The rear cover of a driverless tractor, 50 a year, meets roof and sides 802 mm behind the machine's middle, at a half width of 785 mm, may reach back to 1,005 mm, starts 705 mm above ground, and must lift straight off. Through its back pass a 200 mm motor on the centreline at 855 mm height, two 18 mm hoses (436 out, 784 up), each with a 6 mm sensor lead above it (825 up), two 60 mm stop buttons (540 out, 1,310 up) and a 90 mm square charging socket (300 left, 1,300 up), all fixed to the chassis; it carries two lamps (540 out, 1,170 up), a key switch on the left flank and two air screens, 420 × 250 mm, 290 out and 1,545 up. M6 threads wait behind flanks, shoulders and back, up to 3 mm out of place; radars look through it, in sun and mud.

Radar and weather point to ASA, and a deep shell at 50 a year to thermoforming. The wall is 4 mm, and the flanks flare by 4° to leave the tool.

Lifting off decides the lower edge. Motor and hoses pass through notches that are open below, 212 mm wide round the motor and 36 mm at each hose, so neither has to be disconnected. Buttons and socket, though, stand out through closed openings: before the cover lifts they must be unscrewed, drawn out to the rear and taken off their leads, which run through those openings and would hold it down. The leads of lamps, key switch and the two corner radars, which lift with the cover, must be unplugged too.

The steelwork is welded, and the shell grows in the sun. So the eleven screw holes are 16 mm for M6, 5 mm of room each way, to be covered by wide washers. Buttons and socket follow the chassis, not the skin: their openings, 70 mm round and 100 mm square, keep the same 5 mm clear. Lamps and key switch sit in the skin itself, in close 22.5 mm holes.

Behind each air screen a window of 370 × 200 mm is routed, 0.148 m² for the pair. That leaves a 25 mm rim for the screen to lie on.

The part in build123d (millimetres):

```python
"""Tail."""

import functools
import math
from build123d import *

WALL = 4
BOND = 0.1
HALF, SILL, WAIST = 785, 705, 1400
SHOULDER, EAVE = (733, 1695), (612, 1815)
ROOF_SEAM, SEAM_FRONT, SEAM_REAR, SEAM_GAP = 1670, -400, 800, 4
MIDDLE_Y = (SEAM_FRONT + SEAM_GAP / 2, SEAM_REAR - SEAM_GAP / 2)  # roof, doors and sides
SHELL_HOLE = 16
TRIM = 20  # formed beyond each trimmed edge
FLARE = 4  # draft of the nose's and the tail's flanks
TAIL_Y = 1000
HUMP = [(SEAM_FRONT - TRIM, 1866), (-100, 1896), (400, 1910), (SEAM_REAR + TRIM, 1910)]  # y and height of the raised roof
HUMP_FOOT, HUMP_SPREAD, HUMP_SLOPE = 388, 0.15, 0.6
TAIL_SHOULDER, HOSE_SLOT = (965, 1690), (36, 845)  # y and z; width and top
SCREEN = (420, 250)
SCREEN_X = 290
SCREEN_RIM = 25


def bowed(y, z, radius):
    """The bowed front part of a character line."""
    return [(x, y + x * x / (2 * radius), z) for x in (100, 245, 305, 385, 440)]


def flank(y, z):
    """A point on the flat flank of the nose or the tail."""
    return HALF - max(SEAM_FRONT - y, y - SEAM_REAR) * math.tan(math.radians(FLARE)), y, z


NOSE_END, TAIL_END, HEM = SEAM_FRONT + TRIM, SEAM_REAR - TRIM, SILL - TRIM
NOSE_LINES = [  # character lines from the middle to the seam: hem, crease, lip, sill of the fascia, brow (2), hood (3)
    bowed(-1105, HEM, 1700) + [(560, -1015, HEM), (660, -955, HEM), (742, -835, HEM), flank(-640, HEM), flank(-520, HEM), flank(NOSE_END, HEM)],
    bowed(-1150, 935, 1700) + [(560, -1055, 930), (645, -1000, 925), (738, -850, 1070), flank(-640, 1180), flank(-520, 1280), flank(NOSE_END, WAIST)],
    bowed(-1092, 1172, 1800) + [(530, -1015, 1168), (600, -985, 1190), (682, -880, 1350), (718, -670, 1490), (738, -520, 1565), (750, NOSE_END, 1610)],
    bowed(-1035, 1264, 2200) + [(490, -978, 1258), (548, -938, 1280), (640, -840, 1390), (688, -658, 1510), (718, -500, 1600), (744, NOSE_END, 1640)],
    bowed(-1040, 1517, 2200) + [(485, -985, 1518), (545, -955, 1532), (625, -810, 1572), (680, -640, 1612), (718, -490, 1650), (740, NOSE_END, 1668)],
    bowed(-1036, 1579, 2200) + [(483, -982, 1579), (542, -950, 1590), (620, -803, 1636), (672, -635, 1672), (711, -485, 1694), (735, NOSE_END, 1696)],
    bowed(-880, 1730, 2400) + [(470, -828, 1732), (505, -795, 1740), (545, -705, 1762), (578, -600, 1786), (600, -490, 1806), (613, NOSE_END, 1816)],
    [(100, -620, 1824), (245, -615, 1823), (305, -610, 1820), (385, -605, 1788), (430, -600, 1789), (455, -590, 1791), (475, -570, 1795), (495, -535, 1801), (512, -490, 1807), (525, -440, 1812), (535, NOSE_END, 1817)],
    [(x, NOSE_END + TRIM, z) for x, z in ((100, 1877), (245, 1876), (305, 1874), (385, 1821), *((420 + 10 * k, 1820) for k in range(7)))],
]
TAIL_LINES = [  # hem, waist, shoulder, roof (2)
    *([(100, TAIL_Y, z), (400, TAIL_Y, z), (560, TAIL_Y, z), (670, TAIL_Y, z), (750, 975, z), flank(900, z), flank(860, z), flank(TAIL_END, z)] for z in (HEM, WAIST)),
    [*((x, *TAIL_SHOULDER) for x in (100, 390, 530)), (620, 962, 1690), (690, 940, 1690), (722, 885, 1692), (728, 845, 1694), (735, TAIL_END, 1696)],
    [(100, 905, 1890), (395, 905, 1890), (480, 905, 1840), (545, 902, 1800), (585, 885, 1802), (604, 855, 1808), (609, 825, 1812), (613, TAIL_END, 1816)],
    [(x, TAIL_END, z) for x, z in ((100, 1913), (410, 1913), (490, 1865), (550, 1828), (562, 1821), (570, 1818), (577, 1817), (584, 1817))],
]


def hump_foot(y):
    return HUMP_FOOT + HUMP_SPREAD * (y - SEAM_FRONT)


def side_x(z):
    """Half the width of the body between waist and shoulder."""
    return HALF + (SHOULDER[0] - HALF) * (z - WAIST) / (SHOULDER[1] - WAIST)


ROOF_HALF = [
    [(side_x(ROOF_SEAM - TRIM), y, ROOF_SEAM - TRIM) for y, _ in HUMP],
    *([(x, y, z) for y, _ in HUMP] for x, z in (SHOULDER, EAVE)),
    [(hump_foot(y), y, EAVE[1]) for y, _ in HUMP],
    [(hump_foot(y) - (z - EAVE[1]) / HUMP_SLOPE, y, z) for y, z in HUMP],
]
ROOF_LINES = ROOF_HALF + [[(-x, y, z) for x, y, z in line] for line in reversed(ROOF_HALF)]
SIDE_LINES = [[(x, y, z) for y, _ in HUMP] for x, z in ((HALF, HEM), (HALF, WAIST), (side_x(ROOF_SEAM + TRIM), ROOF_SEAM + TRIM))]
SHEET = 4
RIVET_NUT = (9, 15, 6)
STRIP_ZS = (880, 1080, 1280)
TAB_L = 27
TAB_GAP = 0.2
DRIVE_FLANGE_R = 135
MOTOR_R = 100
LINK_X = 436
PTO_MOTOR_Z = 855
STOPS, TAIL_LAMPS, INLET = [(x, 1310) for x in (540, -540)], [(x, 1170) for x in (540, -540)], (300, 1300)
BUTTON_HOLE = 22.5
BACK_SCREW_XS = (-430, 0, 430)
BUTTON_ROOM, INLET_ROOM = 70, 100  # openings for stop buttons and charging socket: the skin stands clear of them, as they are fixed to the chassis
KEY_SWITCH = (860, 1250)  # y and z on the tail's left flank, reached from beside the track


def both_sides(lines, way=1):
    """Half lines completed across the middle."""
    return [([(-x, y, z) for x, y, z in reversed(line)] + line)[::way] for line in lines]


def flowing(points):
    """The poles of the chain of tangent parabolas that a control polygon steers."""
    p = [Vector(q) for q in points]
    ends = [p[0], *((a + b) / 2 for a, b in zip(p[1:-2], p[2:-1]))]
    return [q for pair in zip(ends, p[1:-1]) for q in pair] + [p[-1]]


def skin_net(name, depth):
    """The poles of a skin, depth under its outside: straight from one character line to the next, with a blend at each crease."""
    def near(a, b, line):
        return a + (b - a) * (0.42 * math.tanh(SOFTER.get((name, line), CREASE) / (0.42 * (b - a).length)))

    def mitre(m, n):
        return (m + n) / (1 + m.dot(n))

    def sunk(j, k):
        ways = [grid[j][i + 1] - grid[j][i] for i in (max(k - 1, 0), min(k, len(grid[0]) - 2))]
        runs = [grid[i + 1][k] - grid[i][k] for i in (max(j - 1, 0), min(j, len(grid) - 2))]
        before, after = (mitre(*(way.cross(run).normalized() for way in ways)) for run in runs)
        return grid[j][k] + mitre(before.normalized(), after.normalized()) * (depth * (before.length + after.length) / 2)

    grid = [[c[0], *(p for k in range(1, len(c) - 1) for p in (near(c[k], c[k - 1], k), c[k], near(c[k], c[k + 1], k))), c[-1]] for c in zip(*map(flowing, SKINS[name]))]
    return [[sunk(j, k) for k in range(len(grid[0]))] for j in range(len(grid))]


def skin_solid(front, back):
    """The solid between two nets of poles."""
    count = len(front[0])
    bands = [slice(k + a, k + b) for k in range(0, count - 1, 3) for a, b in ((0, 2), (1, 4)) if k + b <= count]
    spans = [slice(j, j + 3) for j in range(0, len(front) - 2, 2)]
    patches = [[row[band] for row in net[span]] for net in (front, back) for span in spans for band in bands]
    patches += [[net[j][band] for net in (front, back)] for j in (0, -1) for band in bands]
    patches += [[[row[k] for row in net[span]] for net in (front, back)] for k in (0, -1) for span in spans]
    return Solid(Shell([Face.make_bezier_surface(poles) for poles in patches])).fix()


@functools.cache
def panel(name, depth=0.0, wall=WALL):
    """A formed wall, before it is trimmed."""
    return skin_solid(skin_net(name, depth), skin_net(name, depth + wall))


def block(x, y, z):
    """A box from three ranges."""
    return Solid.make_box(x[1] - x[0], y[1] - y[0], z[1] - z[0], Plane((x[0], y[0], z[0])))


def outline(corners, radius=0):
    """A face through corners (u, v) or (u, v, its own radius), looking along +z."""
    if sum(a[0] * b[1] - a[1] * b[0] for a, b in zip(corners, corners[1:] + corners[:1])) < 0:
        corners = corners[::-1]
    turns = []
    for a, b, c in zip(corners[-1:] + corners[:-1], corners, corners[1:] + corners[:1]):
        p, r = Vector(b[:2]), b[2] if len(b) > 2 else radius
        u, v = (Vector(a[:2]) - p).normalized(), (Vector(c[:2]) - p).normalized()
        half = math.radians(u.get_angle(v)) / 2
        turns.append([p + u * (r / math.tan(half)), p + (u + v).normalized() * (r / math.sin(half) - r), p + v * (r / math.tan(half))] if r else [p])
    return Face(Wire([e for p, q in zip(turns, turns[1:] + turns[:1]) for e in ([Edge.make_three_point_arc(*p)] if len(p) > 1 else []) + [Edge.make_line(p[-1], q[0])]]))


def symmetric(half):
    """Corners completed across u = 0."""
    return half + [(-c[0], *c[1:]) for c in reversed(half)]


def bore(places, d, depth):
    """Round holes from places (point, outward direction) into the piece that is being built."""
    add([Solid.make_cylinder(d / 2, depth + 3, Plane(Vector(p) + Vector(n) * 3, z_dir=-Vector(n))) for p, n in places], mode=Mode.SUBTRACT)


FASCIA_LINES = [[(x * (1 - 1 / HALF), y, z) for x, y, z in line] for line in NOSE_LINES]  # a millimetre narrower a side, to slip into the nose
SKINS = {"nose": both_sides(NOSE_LINES), "fascia": both_sides(FASCIA_LINES), "tail": both_sides(TAIL_LINES, -1), "roof": ROOF_LINES, "side": SIDE_LINES}
CREASE, SOFTER = 14, {("fascia", 2): 20, ("fascia", 5): 20}  # half the width of a crease; the fascia stays clear of the nose's lip and brow
SCREEN_PLANES = [Plane((x, (TAIL_Y + TAIL_SHOULDER[0]) / 2, (WAIST + TAIL_SHOULDER[1]) / 2), (-1, 0, 0), (0, TAIL_SHOULDER[1] - WAIST, TAIL_Y - TAIL_SHOULDER[0])) for x in (SCREEN_X, -SCREEN_X)]
SCREEN_HOLES = [(s * (SCREEN[0] / 2 - 18), t * (SCREEN[1] / 2 - 18)) for s in (-1, 1) for t in (-1, 1)]
SCREEN_NUTS = [(plane.from_local_coords(hole), plane.z_dir) for plane in SCREEN_PLANES for hole in SCREEN_HOLES]


def screen_face(inset=0):
    return oblong(inset - SCREEN[0] / 2, SCREEN[0] / 2 - inset, inset - SCREEN[1] / 2, SCREEN[1] / 2 - inset, 20)


def oblong(u0, u1, v0, v1, radius=0):
    return outline([(u0, v0), (u1, v0), (u1, v1), (u0, v1)], radius)


def on_flank(y, z):
    """Screw places on both flanks of the nose or the tail."""
    x, a = flank(y, z)[0], math.radians(FLARE)
    return [((s * x, y, z), (s * math.cos(a), math.copysign(math.sin(a), y), 0)) for s in (1, -1)]


def on_shoulder(lines, wall, hoop_face):
    """Screw places on both sides, half way between two character lines and a tab's length from a hoop's face."""
    low, high = (flowing(line)[-3:] for line in lines)
    t = 0.5
    for step in range(2, 20):
        a, b = (p * (1 - t) ** 2 + q * (2 * t * (1 - t)) + r * t ** 2 for p, q, r in (low, high))
        run = sum(((q - p) * (1 - t) + (r - q) * t for p, q, r in (low, high)), Vector())
        point, n = (a + b) / 2, run.cross(b - a).normalized() * math.copysign(1, run.Y)
        reach = TAB_L * math.hypot(n.X, n.Z) + (wall + TAB_GAP + SHEET) * abs(n.Y)
        t += math.copysign(0.5 ** step, abs(point.Y) - abs(hoop_face) - reach)
    return [((s * point.X, point.Y, point.Z), (s * n.X, n.Y, n.Z)) for s in (1, -1)]


STRIP_YS = (SEAM_FRONT - 25, SEAM_REAR + 25)
NOSE_SCREWS, TAIL_SCREWS = ([p for z in STRIP_ZS for p in on_flank(y, z)] for y in STRIP_YS)
CROWN_SCREWS = on_shoulder(TAIL_LINES[2:4], WALL, MIDDLE_Y[1])
BACK_SCREWS = [((x, TAIL_Y, STOPS[0][1]), (0, 1, 0)) for x in BACK_SCREW_XS]


def tail_openings():
    """Notches for the motor and the hoses, open below so that the tail lifts off; the intakes; room for the inlet and the stop buttons."""
    r, mouth, (width, top) = MOTOR_R + 6, DRIVE_FLANGE_R, HOSE_SLOT
    motor = outline(symmetric([(mouth, HEM, 0), (mouth, 760, 8), (r, 790, 8), (r, PTO_MOTOR_Z + r, MOTOR_R)]))
    hoses = [Pos(x, 0) * outline(symmetric([(width / 2, HEM, 0), (width / 2, top, 16)])) for x in (-LINK_X, LINK_X)]
    intakes = [Pos(plane.origin.X, plane.origin.Z) * screen_face(SCREEN_RIM) for plane in SCREEN_PLANES]
    inlet = Pos(INLET) * oblong(-INLET_ROOM / 2, INLET_ROOM / 2, -INLET_ROOM / 2, INLET_ROOM / 2, 15)
    return [motor, *hoses, *intakes, inlet, *(Pos(button) * Face(Wire.make_circle(BUTTON_ROOM / 2)) for button in STOPS)]


with BuildPart() as tail:
    add(panel("tail"))
    add(block((-900, 900), (SEAM_REAR + SEAM_GAP / 2, 1100), (SILL + BOND, 2000)), mode=Mode.INTERSECT)
    extrude([Plane.XZ.offset(-TAIL_Y - 10) * f for f in tail_openings()], 60, mode=Mode.SUBTRACT)
    bore(TAIL_SCREWS + CROWN_SCREWS + BACK_SCREWS, SHELL_HOLE, WALL + 2)
    bore(on_flank(*KEY_SWITCH)[:1] + [((x, TAIL_Y, z), (0, 1, 0)) for x, z in TAIL_LAMPS], BUTTON_HOLE, WALL + 2)
    bore(SCREEN_NUTS, RIVET_NUT[0], WALL + 2)

result = tail.part
```
